- This piece closes a micro servo's gear room, holds the upper bearings and fixes the servo to a panel.
- Datum: centre of the seam with the case below, 11.9 x 23.1; y along, z up, mm.
- Case: 0.9 holes, 1.2 deep, at (±4.95, -9.1), (-4.95, 9.1). Thread-cutting screws, 1.1, reach z 2.8 at (±4.85, ±10.45).
- Panel face at z 0.6; two 2 mm screws at y ±14.2.
- Output at (0, -5.6): journal 3.94, z 7.05 to 9.7, up to 87 N sideways; wheels 10.17 across below it.
- Fixed pin at (0, 0.7): 1.22, top at z 9.3, 47 N; stays in this piece. Its gears are 9.57 across to z 4.2, then 3.7 to z 7.3.
- Loose gears to keep down: (-2.91, 5.78), 4.76 across, top z 2.15; (0, 6.9), 2.27 across, top z 3.35.
- A horn sweeps above z 10.15.
- Label: 9.6 x 4.9, 0.2 thick, sunk flat in the roof at (0, 8.2), flush at its middle.
- 200,000 a year.

The wheels nearly fill the width, so the walls are scalloped round them and thin to about 0.46 mm beside the larger loose gear. PA6 fills that in a mould; ABS is doubtful there.

The roof is high only where gears stand: a turret 11.75 mm across over the output and a small lobe over the pin, joined by webs. Elsewhere it drops to a shoulder at 5.4 mm, which from y 3 curves down to about 4.3 mm at the +y end. The label lies flat in that curve, so its two long edges stand about 0.09 mm proud. The journal runs in a 4.0 mm bore. The pin is 0.03 mm tight in a blind socket, whose end rises into a pip at 9.9 mm, still under the horn. Two short posts hang from the roof and keep the loose gears down with 0.15 mm of play.

The mounting tabs are part of this piece, so most of the output's side load goes straight to the panel. They are 1.6 mm thick and hollowed by 0.5 mm underneath, with a boss round each hole. Three 0.8 mm pegs locate the cover, and the screws cut into 0.85 mm holes.

The model, in build123d:

```python
"""Top cover."""

import math
from typing import NamedTuple
from build123d import *

WIDTH, LENGTH = 12.0, 23.2  # half-way up the middle case
MIDDLE_H = 10.5
WALL = 0.9
ROOF_T = 1.0
DRAFT = 0.5
CORNER_R, EDGE_R, RIM_R, SEAM_BREAK = 0.4, 0.25, 0.15, 0.08
INSIDE_R, BREAK = 0.25, 0.1
LEAD_IN, SHORT_LEAD_IN = 0.3, 0.2  # the short one where a wall or a bearing has no more to spare


def lean(height):
    """How far a drafted wall moves in over its height."""
    return height * math.tan(math.radians(DRAFT))


HIGH_SEAM = (WIDTH - lean(MIDDLE_H), LENGTH - lean(MIDDLE_H))
SHOULDER_H, TURRET_H, WEB_H = 5.4, 9.3, 7.1
TURRET_D, LOBE_D, BLEND_R = 11.75, 5.8, 0.3
RING_D, RING_TOP_D, RING_H, RING_R = 5.8, 5.2, 0.2, 0.5
PIP_D, PIP_H = 1.8, 0.6
SLOPE_FROM, SLOPE_DROP = 3.0, 1.1
SLOPE_R = ((LENGTH / 2 - SLOPE_FROM) ** 2 + SLOPE_DROP**2) / (2 * SLOPE_DROP)
LABEL_W = 9.6
LABEL_L = 4.9
LABEL_Y = 8.2
LABEL_TILT = math.degrees(math.asin((LABEL_Y - SLOPE_FROM) / SLOPE_R))
LABEL_SINK, LABEL_MARGIN = 0.2, 0.2
TAB_SPAN, TAB_W, TAB_T, TAB_LEVEL, TAB_R = 32.4, 11.2, 1.6, 0.6, 0.9
TAB_HOLE_D, TAB_HOLE_PITCH, TAB_BOSS_D = 2.0, 28.4, 3.5  # 9 g servo mounting, for 2 mm screws
TAB_RIM, TAB_INNER_RIM, TAB_RECESS, TAB_ROOT_R = 0.7, 0.4, 0.5, 0.2
PAD_D, PAD_H, PAD_PITCH = 1.8, 0.1, 6.6  # ejector pads under the tabs
SCREW_X, SCREW_Y = 4.85, 10.45
SCREWS = [(sx * SCREW_X, sy * SCREW_Y) for sy in (-1, 1) for sx in (-1, 1)]
SCREW_D = 1.1
SCREW_PILOT_D = 0.85
SCREW_PILOT_DEPTHS = (4.4, 4.4, 3.6, 3.6)  # to a wall's thickness under the roof
COLUMN_REACH, COLUMN_SINK = 1.2, 0.65  # from a screw to its column's inner faces, and to its outer ones
PEG_X = 4.95
PEG_Y = 9.1
PEG_D = 0.8
PEG_H = 1.1
PEGS = [(-PEG_X, -PEG_Y), (PEG_X, -PEG_Y), (-PEG_X, PEG_Y)]
TOP_DIMPLE_AT, TOP_DIMPLE_D, TOP_DIMPLE_DEPTH = (-1.0, -2.0), 1.3, 0.1


class Gear(NamedTuple):
    module: float
    teeth: int
    shift: float
    pressure_angle: float = 25  # teeth this stout keep the brass output wheel at about 0.6 of its yield in bending
    thinning: float = 0.012  # its share of the mesh's backlash, to which the bearings add their play
    addendum: float = 1.0
    dedendum: float = 1.25

    @property
    def pitch_d(self):
        return self.module * self.teeth

    @property
    def tip_d(self):
        return self.pitch_d + 2 * self.module * (self.addendum + self.shift)

    @property
    def root_d(self):
        return self.pitch_d - 2 * self.module * (self.dedendum - self.shift)


SHIFT = 0.15
MOULDED_SHIFT = 0.2
LONG_ADDENDUM = 1.1  # it keeps the teeth in contact when the nylon case has swollen with damp
FINE_TEETH = {"pressure_angle": 20, "thinning": 0.025}
MOTOR_PINION = Gear(0.2, 9, MOULDED_SHIFT, addendum=0.975, dedendum=1.35, **FINE_TEETH)
FIRST_WHEEL = Gear(0.2, 22, -MOULDED_SHIFT, addendum=LONG_ADDENDUM, **FINE_TEETH)
FIRST_PINION = Gear(0.3, 9, MOULDED_SHIFT, thinning=0.03, addendum=0.9)
LOWER_WHEEL = Gear(0.3, 30, -MOULDED_SHIFT, addendum=LONG_ADDENDUM)
LOWER_PINION, FREE_WHEEL = Gear(0.3, 10, SHIFT), Gear(0.3, 32, -SHIFT, addendum=LONG_ADDENDUM)
FREE_PINION, UPPER_WHEEL = Gear(0.3, 12, SHIFT), Gear(0.3, 30, -SHIFT, addendum=LONG_ADDENDUM)
UPPER_PINION, OUTPUT_WHEEL = Gear(0.3, 10, SHIFT), Gear(0.3, 32, -SHIFT)
MOTOR_APART, MIDDLE_APART = 0.02, 0.01  # the first gear's centres are this much wide, since the load pushes it either way on its post


def centres(pinion, wheel):
    return (pinion.pitch_d + wheel.pitch_d) / 2


OUTPUT_Y, MOTOR_Y = -5.6, 6.9
MIDDLE_Y = OUTPUT_Y + centres(UPPER_PINION, OUTPUT_WHEEL)
TO_MIDDLE, TO_MOTOR, SPAN = centres(FIRST_PINION, LOWER_WHEEL) + MIDDLE_APART, centres(MOTOR_PINION, FIRST_WHEEL) + MOTOR_APART, MOTOR_Y - MIDDLE_Y
FIRST_SWING = math.acos((TO_MIDDLE**2 + SPAN**2 - TO_MOTOR**2) / (2 * TO_MIDDLE * SPAN))
OUTPUT_AT, MIDDLE_AT, MOTOR_AT = (0, OUTPUT_Y), (0, MIDDLE_Y), (0, MOTOR_Y)
FIRST_AT = (-TO_MIDDLE * math.sin(FIRST_SWING), MIDDLE_Y + TO_MIDDLE * math.cos(FIRST_SWING))
END_PLAY = 0.05
TIP_ROOM = 0.2
RUN_PLAY = 0.03
TOP_PLAY = 0.15  # between each stack of gears and the top cover
PRESS = 0.03
COLLAR_H = 0.1
PIN_BORE = 1.25
PIN_TOP = 9.3
PIN_HEADROOM = 0.25
PIN_D = PIN_BORE - RUN_PLAY
PIN_SOCKET_D = PIN_D - PRESS
SPINDLE_BORE = 1.5
PILOT_H = 0.25


class Cluster(NamedTuple):
    """A brass wheel, pressed onto the turned-down teeth of its pinion."""

    wheel: Gear
    pinion: Gear
    face: float  # the wheel's thickness
    length: float  # the pinion's, over its collars
    seat_d: float  # the wheel's bore
    bore: float
    pilot: float = 0.0  # the height of a cone under the lower collar

    @property
    def collar_d(self):
        return self.pinion.root_d - 2 * COLLAR_H


LOWER = Cluster(LOWER_WHEEL, LOWER_PINION, face=0.7, length=2.4, seat_d=3.0, bore=PIN_BORE)
FREE = Cluster(FREE_WHEEL, FREE_PINION, face=1.0, length=3.5, seat_d=3.6, bore=SPINDLE_BORE, pilot=PILOT_H)
UPPER = Cluster(UPPER_WHEEL, UPPER_PINION, face=1.6, length=4.8, seat_d=3.0, bore=PIN_BORE)
LOWER_LEVEL, FREE_LEVEL = END_PLAY, 1.1
UPPER_LEVEL = LOWER_LEVEL + LOWER.length + END_PLAY
OUTPUT_LEVEL = FREE_LEVEL + FREE.length + END_PLAY
FIRST_PINION_H = 1.1
FIRST_WHEEL_H = 1.0
FIRST_TOP = END_PLAY + FIRST_PINION_H + FIRST_WHEEL_H
KEEPER_D, KEEPER_OFFSET = 1.4, 0.3  # the cover's posts that keep the first gear and the motor pinion down
MOTOR_PINION_TOP = 3.35
OUTPUT_FACE = 2.4
JOURNAL_BORE = 4.0
BOSS_LEVEL, PAD_LEVEL = OUTPUT_LEVEL + OUTPUT_FACE + TOP_PLAY, UPPER_LEVEL + UPPER.length + TOP_PLAY  # the cover's two thrust faces
BASE = (Align.CENTER, Align.CENTER, Align.MIN)
HEAD = (Align.CENTER, Align.CENTER, Align.MAX)


def level(z):
    return Plane.XY.offset(z)


def drafted(outline, height, radius=0.0):
    """An extrusion, upward or downward, that narrows by the mould's draft; the radius rounds its far end."""
    solids = []
    for face in outline.faces():
        with BuildPart(mode=Mode.PRIVATE) as prism:
            extrude(face, abs(height), dir=(0, 0, height))
            walls = prism.faces().sort_by(Axis.Z)[1:-1]
            draft(walls, Plane(face.center(), z_dir=(0, 0, height)), DRAFT)
            if radius:
                fillet(prism.edges().group_by(Axis.Z)[-1 if height > 0 else 0], radius)
        solids.append(prism.part)
    return solids


def case_outline(size, inset=0.0, plane=Plane.XY):
    with BuildSketch(plane, mode=Mode.PRIVATE) as outline:
        RectangleRounded(size[0] - 2 * inset, size[1] - 2 * inset, CORNER_R)
    return outline.sketch


def discs(diameter, places, plane=Plane.XY):
    with BuildSketch(plane, mode=Mode.PRIVATE) as circles:
        with Locations(*places):
            Circle(diameter / 2)
    return circles.sketch


def columns(plane, reach=COLUMN_REACH):
    """The four screw columns, each sunk into the two walls of its corner."""
    side = reach + COLUMN_SINK
    with BuildSketch(plane, mode=Mode.PRIVATE) as squares:
        with GridLocations(2 * (SCREW_X - reach) + side, 2 * (SCREW_Y - reach) + side, 2, 2):
            RectangleRounded(side, side, CORNER_R)
    return squares.sketch


def web_outline(inset, plane):
    """Turret and lobe, with the webs that fill the two notches between them."""
    big, small = TURRET_D / 2 - inset, LOBE_D / 2 - inset
    slant = math.asin((big - small) / (MIDDLE_Y - OUTPUT_Y))
    right = [(r * math.cos(slant), y + r * math.sin(slant)) for r, y in ((big, OUTPUT_Y), (small, MIDDLE_Y))]
    left = [(-x, y) for x, y in right]
    with BuildSketch(plane, mode=Mode.PRIVATE) as outline:
        with BuildLine():
            ThreePointArc(left[0], (0, OUTPUT_Y - big), right[0])
            Line(*right)
            ThreePointArc(right[1], (0, MIDDLE_Y + small), left[1])
            Line(*left)
        make_face()
    return outline.sketch


def turret_outline(inset, plane):
    with BuildSketch(plane, mode=Mode.PRIVATE) as outline:
        for at, diameter in ((OUTPUT_AT, TURRET_D), (MIDDLE_AT, LOBE_D)):
            with Locations(at):
                Circle(diameter / 2 - inset)
    return outline.sketch


def side_outline(inset):
    """The top cover from the side: a flat shoulder, then a roof that falls to the motor end."""
    end, top, radius = LENGTH / 2 + WALL, SHOULDER_H - inset, SLOPE_R - inset
    low = top - radius + math.sqrt(radius**2 - (end - SLOPE_FROM) ** 2)
    with BuildSketch(Plane.YZ, mode=Mode.PRIVATE) as side:
        with BuildLine():
            Polyline((end, low), (end, -WALL), (-end, -WALL), (-end, top), (SLOPE_FROM, top))
            TangentArc((SLOPE_FROM, top), (end, low), tangent=(1, 0))
        make_face()
    return side.sketch


LABEL_SEAT = Location((0, SLOPE_FROM, SHOULDER_H - SLOPE_R), (-LABEL_TILT, 0, 0)) * Location((0, 0, SLOPE_R - LABEL_SINK))


def gear_room():
    """What the core leaves hollow in the top cover."""
    ceiling = TURRET_H - ROOF_T
    with BuildPart(mode=Mode.PRIVATE) as room:
        add(drafted(case_outline(HIGH_SEAM, WALL), SHOULDER_H))
        extrude(side_outline(ROOF_T), WIDTH, both=True, mode=Mode.INTERSECT)
        fillet(roof_edges(room), INSIDE_R)
        add(drafted(columns(level(SHOULDER_H)), -SHOULDER_H), mode=Mode.SUBTRACT)
        add(drafted(discs(PEG_D + 2 * TIP_ROOM, PEGS, level(SHOULDER_H)), -SHOULDER_H), mode=Mode.SUBTRACT)
        for at, gear, height in ((OUTPUT_AT, FREE_WHEEL, ceiling), (MIDDLE_AT, UPPER_PINION, ceiling), (FIRST_AT, FIRST_WHEEL, SHOULDER_H / 2)):
            add(drafted(discs(gear.tip_d + 2 * TIP_ROOM, [at]), height, INSIDE_R))  # the walls are scalloped round the wheels
        upper_wheel_top = UPPER_LEVEL + COLLAR_H + UPPER.face  # the roof is relieved over it for the whole of its end play
        add(drafted(discs(UPPER_WHEEL.tip_d + 2 * TIP_ROOM, [MIDDLE_AT]), upper_wheel_top + TOP_PLAY + TIP_ROOM, BREAK))
        add(drafted(web_outline(WALL, Plane.XY), WEB_H - WALL, INSIDE_R))
        with Locations((*OUTPUT_AT, BOSS_LEVEL)):  # bearing boss
            Cylinder(JOURNAL_BORE / 2 + WALL, TURRET_H, align=BASE, mode=Mode.SUBTRACT)
        with Locations((*MIDDLE_AT, PAD_LEVEL)):  # the pin's boss, and the upper gear's thrust pad
            Cylinder(UPPER.collar_d / 2 + TIP_ROOM, ROOF_T, align=BASE, mode=Mode.SUBTRACT)
        with Locations((FIRST_AT[0], FIRST_AT[1] + KEEPER_OFFSET, FIRST_TOP + TOP_PLAY), (*MOTOR_AT, MOTOR_PINION_TOP + TOP_PLAY)):
            Cylinder(KEEPER_D / 2, SHOULDER_H, align=BASE, mode=Mode.SUBTRACT)
    return room.part


def roof_edges(block):
    """The edges round shoulder and roof, without the line on which these two meet."""
    return [e for e in block.edges() if e.bounding_box().min.Z > SHOULDER_H / 2 and abs(e.center().Y - SLOPE_FROM) > EDGE_R]


def mounting_tabs():
    top = TAB_LEVEL + TAB_T
    with BuildPart(mode=Mode.PRIVATE) as tabs:
        with BuildSketch(level(TAB_LEVEL)):
            RectangleRounded(TAB_W, TAB_SPAN, TAB_R)
        extrude(amount=TAB_T)
        fillet(tabs.edges().group_by(Axis.Z)[-1], RIM_R)
        with BuildSketch(level(TAB_LEVEL)):
            RectangleRounded(TAB_W - 2 * TAB_RIM, TAB_SPAN - 2 * TAB_RIM, EDGE_R)
            Rectangle(TAB_W, HIGH_SEAM[1] + 2 * TAB_INNER_RIM, mode=Mode.SUBTRACT)
            with GridLocations(0, TAB_HOLE_PITCH, 1, 2):
                Circle(TAB_BOSS_D / 2, mode=Mode.SUBTRACT)
        extrude(amount=TAB_RECESS, mode=Mode.SUBTRACT)
        with Locations(level(TAB_LEVEL + TAB_RECESS)), GridLocations(PAD_PITCH, TAB_HOLE_PITCH, 2, 2):
            Cylinder(PAD_D / 2, PAD_H, align=HEAD)
        with Locations(level(top)), GridLocations(0, TAB_HOLE_PITCH, 1, 2):
            Hole(TAB_HOLE_D / 2)
    return tabs.part


foot = SHOULDER_H - ROOF_T
with BuildPart() as turret:
    add(drafted(turret_outline(-lean(ROOF_T), level(foot)), TURRET_H - foot))
    fillet([e for e in turret.edges() if e.bounding_box().size.Z > ROOF_T and OUTPUT_Y + WALL < e.center().Y < MIDDLE_Y - BLEND_R], CORNER_R)
    fillet(turret.edges().group_by(Axis.Z)[-1], EDGE_R)
    with Locations((*OUTPUT_AT, TURRET_H)):
        Cone(RING_D / 2, RING_TOP_D / 2, RING_H, align=BASE)
    fillet([e for e in turret.edges(Select.LAST) if e.is_closed], RING_R)

with BuildPart() as cover:
    add(drafted(case_outline(HIGH_SEAM, plane=level(TAB_LEVEL)), SHOULDER_H))
    extrude(side_outline(0), WIDTH, both=True, mode=Mode.INTERSECT)
    fillet(roof_edges(cover), EDGE_R)
    extrude(case_outline(HIGH_SEAM), TAB_LEVEL)
    chamfer(cover.edges().group_by(Axis.Z)[0], SEAM_BREAK)
    add(mounting_tabs())
    tab_tops = cover.edges().filter_by(Axis.X).filter_by_position(Axis.Z, TAB_LEVEL + TAB_T - RIM_R / 2, TAB_LEVEL + TAB_T + RIM_R / 2)
    fillet([e for e in tab_tops if abs(e.center().Y) < LENGTH / 2], TAB_ROOT_R)
    add(drafted(web_outline(-lean(ROOF_T), level(foot)), WEB_H - foot))
    web_walls = [f for f in cover.faces() if f.bounding_box().size.Z > ROOF_T and f.center().Z > SHOULDER_H]
    fillet([e for f in web_walls for e in f.edges() if e.center().Z < SHOULDER_H + BLEND_R], BLEND_R)
    add(turret.part)
    with Locations((*MIDDLE_AT, TURRET_H)):
        Cylinder(PIP_D / 2, PIP_H, align=BASE)
    fillet(cover.edges().group_by(Axis.Z)[-1], EDGE_R)
    with BuildSketch(Plane(LABEL_SEAT)):
        RectangleRounded(LABEL_W + 2 * LABEL_MARGIN, LABEL_L + 2 * LABEL_MARGIN, EDGE_R)
    extrude(amount=ROOF_T / 2, dir=(0, 0, 1), mode=Mode.SUBTRACT)
    add(gear_room(), mode=Mode.SUBTRACT)
    with Locations(*PEGS):
        Cylinder(PEG_D / 2, PEG_H, align=HEAD)
    chamfer(cover.edges().group_by(Axis.Z)[0], SHORT_LEAD_IN)
    for at, depth in zip(SCREWS, SCREW_PILOT_DEPTHS):
        with Locations(at):
            Cylinder(SCREW_PILOT_D / 2, depth, align=BASE, mode=Mode.SUBTRACT)
            Cone(SCREW_D / 2, SCREW_PILOT_D / 2, BREAK, align=BASE, mode=Mode.SUBTRACT)
    with Locations((*OUTPUT_AT, BOSS_LEVEL)):
        Cylinder(JOURNAL_BORE / 2, TURRET_H, align=BASE, mode=Mode.SUBTRACT)
        Cone(JOURNAL_BORE / 2 + LEAD_IN, JOURNAL_BORE / 2, LEAD_IN, align=BASE, mode=Mode.SUBTRACT)
    with Locations((*MIDDLE_AT, PAD_LEVEL)):
        Cylinder(PIN_SOCKET_D / 2, PIN_TOP + PIN_HEADROOM - PAD_LEVEL, align=BASE, mode=Mode.SUBTRACT)
        Cone(PIN_D / 2 + LEAD_IN, PIN_SOCKET_D / 2, SHORT_LEAD_IN, align=BASE, mode=Mode.SUBTRACT)
    with Locations((*TOP_DIMPLE_AT, TURRET_H)):
        Cone(TOP_DIMPLE_D / 4, TOP_DIMPLE_D / 2, TOP_DIMPLE_DEPTH, align=HEAD, mode=Mode.SUBTRACT)

result = cover.part
```
